- Part of the first reduction gear in a small servo: it carries a brass wheel that the motor turns, and drives the next wheel. Datum: the deck it stands on, z up, mm.
- Runs greased on a fixed steel pin 1.99 across, at about 3,230 rpm.
- The wheel it carries is pressed on from below. That wheel's hub takes up z = 0.15 to 1.55, and it must not slip.
- It drives a wheel of 36 teeth, module 0.3, shifted in by 0.5, on a pin 7.05 away, at z = 1.9 to 3.3. Reduction 3.27.
- Another gear on the same pin stands on top of this part, at z = 3.45, and turns more slowly.
- Torque when the servo stalls: 0.023 N m, which after friction puts about 13 N on the driven teeth.
- Yearly number: 3,000.

36 teeth at a reduction of 3.27 call for 11 here. So few would be undercut, so they're shifted out by 0.5, which matches the wheel's shift and keeps the 7.05 mm distance. It also leaves 0.42 mm of metal between the tooth roots and the 2 mm bore.

At 13 N I choose 42CrMo4 bar that is sold toughened. It is turned, reamed and hobbed, and needs no hardening afterwards. The bore is lapped once the wheel is on, since pressing may close it.

The teeth run the whole way down. Over the lowest 1.4 mm their tips are turned from 4.1 to 3.7 mm, and this toothed seat goes into the brass wheel. Torque passes by the shape of the teeth and the press only holds the wheel in place. The step above the seat stops the wheel at its height.

Small collars, 2.7 mm across, take the rubbing at both ends and keep the teeth off deck and neighbour.

CAD program (build123d, mm):

```python
"""First pinion."""

import math
from build123d import *

DECK = 16.6
LEAD_IN = 0.15
SEAT_LEAD_IN = 0.3
MODULE, LAST_MODULE = 0.3, 0.4  # the three fast stages take the finest hob
BACKLASH = {MODULE: 0.01, LAST_MODULE: 0.015}  # off the teeth of the pinions and the output gear
PRESSURE_ANGLE, SHIFT, TIP_TRIM, ROOT_ROUND = 20, 0.5, 0.1, 0.3  # pinions are shifted out, wheels as far in
PINION_Z = {1: 11, 2: 9, 3: 10}
PINION_M = {1: MODULE, 2: MODULE, 3: LAST_MODULE}
BRIDGE_TOP = 20
CEILING, END_FLOAT = 26.2, 0.15  # gears that overlap stand 0.35 or more apart, and 0.2 at the end of their float
GEAR_FOOT = {1: DECK, 2: BRIDGE_TOP, 3: 20.05}
PINION_L = {1: GEAR_FOOT[3] - DECK, 2: CEILING - END_FLOAT - GEAR_FOOT[2], 3: CEILING - END_FLOAT - GEAR_FOOT[3]}
COLLAR_WALL, COLLARS = 0.35, {1: (0.15, 0.15), 2: (0.1, 0.25), 3: (0.25, 0.5)}  # thrust collars below and above
SEAT_L = {1: 1.4, 2: 1.8, 3: 1.6}
SEAT_STEP = {1: 0.4, 2: 0.4, 3: 0.6}
MIDDLE_BORE = 2
OUTER_BORE = 1.5
BORE_D = {1: MIDDLE_BORE, 2: OUTER_BORE, 3: MIDDLE_BORE}


def polar(radius, angle):
    return radius * math.cos(angle), radius * math.sin(angle)


def rim(part, z, diameter):
    """The round edges of that diameter at that height."""
    return [e for e in part.edges().filter_by(GeomType.CIRCLE) if abs(e.radius - diameter / 2) < 1e-4 and abs(e.arc_center.Z - z) < 1e-4]


def tip_d(teeth, shift, module=MODULE):
    return module * (teeth + 2 + 2 * shift) - (TIP_TRIM if shift > 0 else 0)


def root_d(teeth, shift, module=MODULE):
    return module * (teeth - 2.5 + 2 * shift)


def pinion_d(n):
    return tip_d(PINION_Z[n], SHIFT, PINION_M[n])


def seat_d(n):
    return pinion_d(n) - SEAT_STEP[n]


def gear_outline(teeth, shift, module=MODULE, outside=None, inside=None, fuller=0.0):
    """Involute teeth, the first on +x."""
    pressure = math.radians(PRESSURE_ANGLE)
    tip, root = (outside or tip_d(teeth, shift, module)) / 2, (inside or root_d(teeth, shift, module)) / 2
    base = module * teeth / 2 * math.cos(pressure)
    thickness = module * (math.pi / 2 + 2 * shift * math.tan(pressure)) - BACKLASH[module] + fuller

    def half_angle(radius):
        roll = math.acos(min(1, base / radius))
        return thickness / (module * teeth) + math.tan(pressure) - pressure - math.tan(roll) + roll

    bottom = root if inside else root + ROOT_ROUND * module
    start = max(base, bottom)
    flank = [(r, half_angle(r)) for r in (start + (tip - start) * (k / 4) ** 1.5 for k in range(5))]
    foot, land, pitch = flank[0][1], flank[-1][1], 2 * math.pi / teeth
    with BuildSketch() as outline:
        with BuildLine():
            for middle in (k * pitch for k in range(teeth)):
                for side in (-1, 1):
                    Spline([polar(r, middle + side * angle) for r, angle in flank])
                    if bottom < start:
                        Line(polar(bottom, middle + side * foot), polar(start, middle + side * foot))
                ThreePointArc(polar(tip, middle - land), polar(tip, middle), polar(tip, middle + land))
                ThreePointArc(polar(bottom, middle + foot), polar(root, middle + pitch / 2), polar(bottom, middle + pitch - foot))
        make_face()
    return outline.sketch


def pinion_blank(n):
    """(radius, length) from the end that takes the wheel: collar, seat with its lead-in, teeth, collar."""
    first, last = COLLARS[n][::-1] if n == 3 else COLLARS[n]
    collar, seat, tip, end = BORE_D[n] / 2 + COLLAR_WALL, seat_d(n) / 2, pinion_d(n) / 2, PINION_L[n]
    return [(collar, 0), (collar, first), (seat - SEAT_LEAD_IN, first), (seat, first + SEAT_LEAD_IN), (seat, first + SEAT_L[n]), (tip, first + SEAT_L[n]),
            (tip, end - last), (collar, end - last), (collar, end)]


n = 1

teeth = gear_outline(PINION_Z[n], SHIFT, PINION_M[n], pinion_d(n) + TIP_TRIM / 2)
profile = [(BORE_D[n] / 2, 0), *pinion_blank(n), (BORE_D[n] / 2, PINION_L[n])]
with BuildPart() as gear:
    with BuildSketch(Plane.XZ):
        Polygon(*([(r, PINION_L[n] - z) for r, z in reversed(profile)] if n == 3 else profile), align=None)
    revolve(axis=Axis.Z)
    chamfer(rim(gear, 0, BORE_D[n]) + rim(gear, PINION_L[n], BORE_D[n]), LEAD_IN)
    extrude(teeth, amount=PINION_L[n], mode=Mode.INTERSECT)

result = gear.part
```
